This part joins a microphone mount to its stand and carries the tilt joint. Measure from the pivot, where the horizontal tilt axis crosses the vertical stand axis.

- Stand: 5/8"-27 stud, at least 8 mm of thread, tightened by hand. A reducer with a 17 x 1.8 mm flange also screws in, reaches 9 mm past the flange and should end flush.
- Tongue: 6 mm thick, centred on the pivot, 18 mm high, its nose reaching 9.8 mm. It tilts at least 90° each way from upright.
- Beside the tongue: a fibre washer, 10 x 1.5 mm, on one side; a disc spring, 12.5 mm across and 1 mm high when free, slid in on the other.
- Screw: M6 x 1, pulling 800 N, its tip 9.1 mm from the centre on the washer side. Its 10 mm shoulder must reach the spring from outside.
- Joint load 1 N m; indoor use; matt black.
- 50,000 a year.

A slot, a socket and a hand grip in one piece, 50,000 times a year, points to die-cast zinc, drilled and tapped afterwards and painted.

The slot is 8.4 mm wide at the pivot and opens upward by 1.5° a side for draft. It needs no fit, because the screw presses the tongue against one cheek only. That cheek has a flat seat 4.5 mm from the centre and 3.6 mm of M6 thread: 800 N over π × 5.4 × 3.6 mm is 13 MPa. The core that makes the seat also opens the other cheek, to 11 mm or more, so shoulder and washer pass through.

The floor lies 11.5 mm below the pivot. It clears the nose by 1.7 mm and stops the tongue 13.5° beyond level.

The collar is 21.5 mm across and 15.5 mm high, with 45 shallow grooves for the fingers. The socket has a 1.8 mm recess for the flange, then 10.7 mm of thread. It is cored on above that, leaving 2.5 mm under the slot.

The model, in FreeCAD:

```python
"""Fork."""

from math import radians, tan

import FreeCAD as App
import Part
from FreeCAD import Vector

DRAFT, CORE_DRAFT, EDGE = 1, 2.5, 0.4
SLOPE, CORE_SLOPE = tan(radians(DRAFT)), tan(radians(CORE_DRAFT))
TONGUE = 6
SLOT, SLOT_FLOOR, SLOT_R, SLOT_DRAFT = 8.4, 11.5, 0.5, 1.5  # as cast, measured at the pivot
FORK_D, FORK_TOP, FORK_FOOT, CROWN_R = 19, 8.5, 34.5, 13
COLLAR_D, COLLAR_H, COLLAR_EDGE, RIBS, RIB_GROOVE = 21.5, 15.5, 0.8, 45, 0.6
NECK = COLLAR_H - FORK_FOOT
SINK_W = 0.9  # the chamfered mouth of the thread in the near cheek, whose four turns bear over 10 kN
SEAT_D = 10.4  # one core opens the far cheek for the screw's shoulder, and leaves a flat seat on the near one
STAND_D = 15.875
STAND_DEPTH = 12.5
SOCKET_D, SOCKET_DEPTH, CORE_D, CORE_DEPTH, CORE_R, MOUTH_D = 15, 15, 14.6, 20.5, 1, 17.5
FLANGE_T = 1.8
SCREW_D = 6
WASHER_T = 1.5
SEAT_Y = TONGUE / 2 + WASHER_T

X, Y, Z = Vector(1, 0, 0), Vector(0, 1, 0), Vector(0, 0, 1)
FOOT = Vector(0, 0, -FORK_FOOT)


def fork_body():
    collar = Part.makeCone(COLLAR_D / 2 - COLLAR_H * SLOPE, COLLAR_D / 2, COLLAR_H, FOOT)
    shank_h = CROWN_R - NECK
    shank = Part.makeCone(FORK_D / 2, FORK_D / 2 - shank_h * SLOPE, shank_h, Vector(0, 0, NECK))
    fork = collar.fuse(shank)

    circles = [e for e in fork.Edges if isinstance(e.Curve, Part.Circle)]
    fork = fork.makeFillet(COLLAR_EDGE, [e for e in circles if e.Curve.Radius > FORK_D / 2 + EDGE])
    circles = [e for e in fork.Edges if isinstance(e.Curve, Part.Circle)]
    fork = fork.makeFillet(EDGE, [e for e in circles if abs(e.Curve.Radius - FORK_D / 2) < 1e-3])

    barrel = Part.makeCylinder(CROWN_R, 2 * FORK_D, Vector(0, 0, -FORK_D))
    barrel.rotate(Vector(0, 0, 0), X, -90)
    barrel.translate(Vector(0, 0, FORK_TOP - CROWN_R))
    crown = Part.makeBox(COLLAR_D, 2 * FORK_D, CROWN_R, Vector(-COLLAR_D / 2, -FORK_D, 0)).cut(barrel)
    fork = fork.cut(crown)
    top = max(fork.Faces, key=lambda f: f.CenterOfMass.z)
    fork = fork.makeFillet(EDGE, top.Edges)

    # screw hole, its mouth chamfered SINK_W along the cheek and half as deep
    fork = fork.cut(Part.makeCylinder(SCREW_D / 2, FORK_D, Vector(0, 0, 0), -Y))
    near = Vector(0, -FORK_D / 2, 0)
    mouth = min(fork.Edges, key=lambda e: e.CenterOfMass.distanceToPoint(near))
    first = fork.ancestorsOfType(mouth, Part.Face)[0]
    if isinstance(first.Surface, Part.Cone):
        fork = fork.makeChamfer(SINK_W, SINK_W / 2, [mouth])
    else:
        fork = fork.makeChamfer(SINK_W / 2, SINK_W, [mouth])

    flare = SLOT_FLOOR * tan(radians(SLOT_DRAFT))
    profile = [
        Vector(-COLLAR_D, -SLOT / 2 + flare, -SLOT_FLOOR),
        Vector(-COLLAR_D, SLOT / 2 - flare, -SLOT_FLOOR),
        Vector(-COLLAR_D, SLOT / 2 + flare, SLOT_FLOOR),
        Vector(-COLLAR_D, -SLOT / 2 - flare, SLOT_FLOOR),
    ]
    slot = Part.Face(Part.makePolygon(profile + profile[:1])).extrude(X * (2 * COLLAR_D))
    floor_edges = [e for e in slot.Edges if e.BoundBox.XLength > COLLAR_D and e.CenterOfMass.z < 0]
    fork = fork.cut(slot.makeFillet(SLOT_R, floor_edges))

    seat = Part.makeCone(SEAT_D / 2, SEAT_D / 2 + FORK_D * CORE_SLOPE, FORK_D, Vector(0, -SEAT_Y, 0), Y)
    fork = fork.cut(seat)

    # socket
    core = Part.makeCone(CORE_D / 2, CORE_D / 2 - CORE_DEPTH * CORE_SLOPE, CORE_DEPTH, FOOT)
    core = core.makeFillet(CORE_R, [max(core.Edges, key=lambda e: e.CenterOfMass.z)])
    flange = Part.makeCone(MOUTH_D / 2 + 2 * FLANGE_T * CORE_SLOPE, MOUTH_D / 2, FLANGE_T, FOOT)
    fork = fork.cut(core).cut(flange)

    # vee grooves between the ribs
    groove = Part.makeBox(RIB_GROOVE, RIB_GROOVE, COLLAR_H, Vector(-RIB_GROOVE / 2, -RIB_GROOVE / 2, -COLLAR_H))
    groove.rotate(Vector(0, 0, 0), Z, 45)
    groove.rotate(Vector(0, 0, 0), Y, DRAFT)
    groove.translate(Vector(COLLAR_D / 2, 0, NECK))
    grooves = []
    for i in range(RIBS):
        rib_groove = groove.copy()
        rib_groove.rotate(Vector(0, 0, 0), Z, 90 + i * 360 / RIBS)
        grooves.append(rib_groove)
    return fork.cut(grooves)


fork = fork_body()
fork = fork.cut(Part.makeCylinder(SOCKET_D / 2, SOCKET_DEPTH, FOOT))
fork = fork.cut(Part.makeCylinder(STAND_D / 2, STAND_DEPTH, FOOT))

result = fork
Part.show(result)
```
